On the crown of a drone's thin shell sits a video unit, and this is its body; 40 a year, in spray. The datum is the rear of two M3 screws, the other 26 mm ahead; over that distance the shell falls 10 mm. Both screws reach threads in a support, through 7 mm holes in the shell; its level faces lie 3.5 mm below the shell's outside at the rear screw and 4.4 mm at the front one. The support has a round 6.4 mm seat at the rear and a 6.4 × 7.4 mm slot in front. The shell must not be squeezed. A level transmitter, 42 × 28 × 24 mm, is centred 13 mm ahead, over a 9 mm lead hole. Its clamp's M3 screw is 17 mm behind the datum, level with its top. Side plates take 2.2 mm tapping screws 18 and 28.5 mm ahead, 5 mm under the transmitter. Each flank also shows two bright 2.9 mm tapping screws that hold no other piece: one 18 mm behind the datum and 10 mm above the transmitter's underside, one 43 mm ahead and 5 mm below it. A 15 mm cube camera looks forward from the front end and needs a lead.

The underside has to follow a curved, falling shell while the top stays level. That shape suits the powder printer, in PA12. I hold the underside 0.5 mm off the shell.

Two 6 mm spigots pass through the shell's holes and stand on the support, so the screws clamp nylon to support and leave the shell free. The round seat locates the body and the slot takes up the error in pitch. Screw holes are 3.6 mm, with 6.5 mm wells for the heads, which disappear under the transmitter.

The body is 30 mm wide, 1 mm more than the transmitter on each side. A post behind the shelf rises 24 mm, level with the transmitter's top, and takes a heat-set insert for the clamp. The camera's perch is 8 mm above the shelf, and a 6 mm wide channel leads its cable forward from the lead hole. The side plates' screws get 1.8 mm pilots; each flank also has two 2.4 mm ones.

The part in CadQuery (millimetres):

```python
"""Unit base. x runs forward and z up; the datum, the rear screw, stands at x = 74, y = 0, and the transmitter's underside is at z = 278."""

import cadquery as cq

INSERT_L = 4  # heat-set inserts
SHELL_PLAY = 0.5
SHELL_NET = [
    [(-165, 0, 119), (-166, 20, 119), (-162, 42, 120), (-153, 63, 120), (-140, 84, 120), (-126, 102, 118), (-116, 116, 113)],
    [(-157, 0, 152), (-157, 20, 152), (-153, 41, 153), (-145, 60, 157), (-132, 79, 158), (-117, 98, 153), (-104, 113, 117)],
    [(-149, 0, 184), (-148, 19, 183), (-143, 38, 183), (-134, 56, 187), (-121, 77, 191), (-105, 98, 188), (-92, 112, 120)],
    [(-145, 0, 237), (-141, 18, 238), (-133, 35, 230), (-120, 51, 206), (-106, 75, 198), (-93, 102, 191), (-80, 111, 120)],
    [(-114, 0, 243), (-112, 23, 241), (-108, 46, 235), (-96, 61, 213), (-83, 82, 196), (-76, 103, 187), (-66, 109, 118)],
    [(-63, 0, 259), (-62, 28, 256), (-62, 54, 242), (-56, 73, 215), (-50, 90, 194), (-46, 101, 172), (-42, 108, 119)],
    [(-15, 0, 276), (-15, 30, 270), (-14, 56, 250), (-12, 75, 218), (-10, 89, 193), (-8, 100, 168), (-5, 108, 120)],
    [(40, 0, 286), (39, 31, 279), (37, 56, 256), (35, 73, 224), (34, 87, 198), (34, 100, 174), (34, 109, 121)],
    [(87, 0, 266), (86, 29, 261), (81, 52, 243), (76, 67, 217), (74, 85, 201), (72, 104, 188), (68, 112, 121)],
    [(132, 0, 249), (129, 24, 245), (121, 43, 230), (109, 59, 211), (100, 79, 200), (93, 104, 194), (86, 114, 122)],
    [(169, 0, 234), (163, 20, 230), (152, 38, 217), (136, 53, 200), (122, 73, 193), (110, 98, 185), (98, 116, 120)],
    [(178, 0, 197), (173, 20, 194), (161, 40, 186), (148, 58, 171), (137, 78, 162), (122, 99, 152), (109, 117, 117)],
    [(187, 0, 120), (183, 22, 120), (172, 45, 120), (159, 66, 119), (146, 86, 119), (132, 104, 118), (121, 119, 112)],
]
BROW_SCREWS = (74, 100)
BROW_LEAD_X = 87
BROW_LEAD_D = 9
BROW_SPIGOT_D = 6
BROW_SCREW_HOLE = 3.6
UNIT_W, UNIT_SHELF, UNIT_PERCH = 30, 278, 286
UNIT_SIDE = [(40, 270), (40, 282), (53, 286), (50, 292), (50, 302), (65, 302), (65, UNIT_SHELF), (109, UNIT_SHELF), (109, UNIT_PERCH), (123, UNIT_PERCH),
             (126, 273), (121, 258), (130, 250), (130, 240)]
SENDER = (42, 28, 24)
UNIT_CLAMP_X = 57
CHEEK_SCREWS = [(92, 273), (102.5, 273)]
UNIT_SCREWS = [(56, 288), (117, 273)]
UNIT_PILOT = 2.4


def cylinder(x, d, z, height):
    """An upright cylinder on the centre line, standing at height z."""
    return cq.Workplane("XY", origin=(x, 0, z)).circle(d / 2).extrude(height)


def smoothed(points):
    """Points on the cubic B-spline that these control, four to a span."""
    p = [points[0] * 2 - points[1], *points, points[-1] * 2 - points[-2]]
    blends = [((1 - t) ** 3, 3 * t**3 - 6 * t**2 + 4, -3 * t**3 + 3 * t**2 + 3 * t + 1, t**3) for t in (0, 0.25, 0.5, 0.75)]
    return [(a * u + b * v + c * w + d * x) * (1 / 6) for a, b, c, d in zip(p, p[1:], p[2:], p[3:]) for u, v, w, x in blends] + [points[-1]]


def skin():
    """The shell's outer surface before it is trimmed."""
    rows = [smoothed([cq.Vector(x, -y, z) for x, y, z in row[:0:-1]] + [cq.Vector(*p) for p in row]) for row in SHELL_NET]
    return cq.Face.makeSplineApprox([smoothed(list(column)) for column in zip(*rows)], tol=0.05, minDeg=3, maxDeg=3)


shell = cq.Solid.extrudeLinear(skin(), cq.Vector(0, 0, -60))


def brow_z(x):
    """The height of the support's face at a screw: 4 below the shell's outside, whose height is first rounded to a whole millimetre."""
    inside = cq.Edge.makeLine(cq.Vector(x, 0, 0), cq.Vector(x, 0, 400)).intersect(shell)
    return round(max(v.Z for v in inside.Vertices())) - 4


base = cq.Workplane("XZ").polyline(UNIT_SIDE).close().extrude(UNIT_W / 2, both=True)
base = base.cut(cq.Workplane(obj=shell.translate(cq.Vector(0, 0, SHELL_PLAY))))
for x in BROW_SCREWS:  # spigots that pass the shell and stand on the support
    base = base.union(cylinder(x, BROW_SPIGOT_D, brow_z(x), 8))
base = base.cut(cylinder(BROW_LEAD_X, BROW_LEAD_D, 240, UNIT_SHELF - 240))
for x in BROW_SCREWS:
    base = base.cut(cylinder(x, BROW_SCREW_HOLE, 240, UNIT_SHELF - 240))
    base = base.cut(cylinder(x, 6.5, brow_z(x) + 8, UNIT_SHELF - brow_z(x) - 8))
base = base.cut(cylinder(UNIT_CLAMP_X, 4, UNIT_SHELF + SENDER[2], -INSERT_L - 3))
for side in (1, -1):
    cheek = cq.Workplane("XZ").workplane(offset=side * UNIT_W / 2)
    base = base.cut(cheek.pushPoints(CHEEK_SCREWS).circle(1.8 / 2).extrude(-7 * side))
    base = base.cut(cheek.pushPoints(UNIT_SCREWS).circle(UNIT_PILOT / 2).extrude(-7 * side))
base = base.cut(
    cq.Workplane("XZ", origin=(0, 1, 0))
    .polyline([(BROW_LEAD_X, 275.5), (100, 267), (130, 262), (130, 266), (101, 271), (BROW_LEAD_X + 2, UNIT_SHELF)])
    .close()
    .extrude(-6)
)  # way for the camera's lead

result = base
```
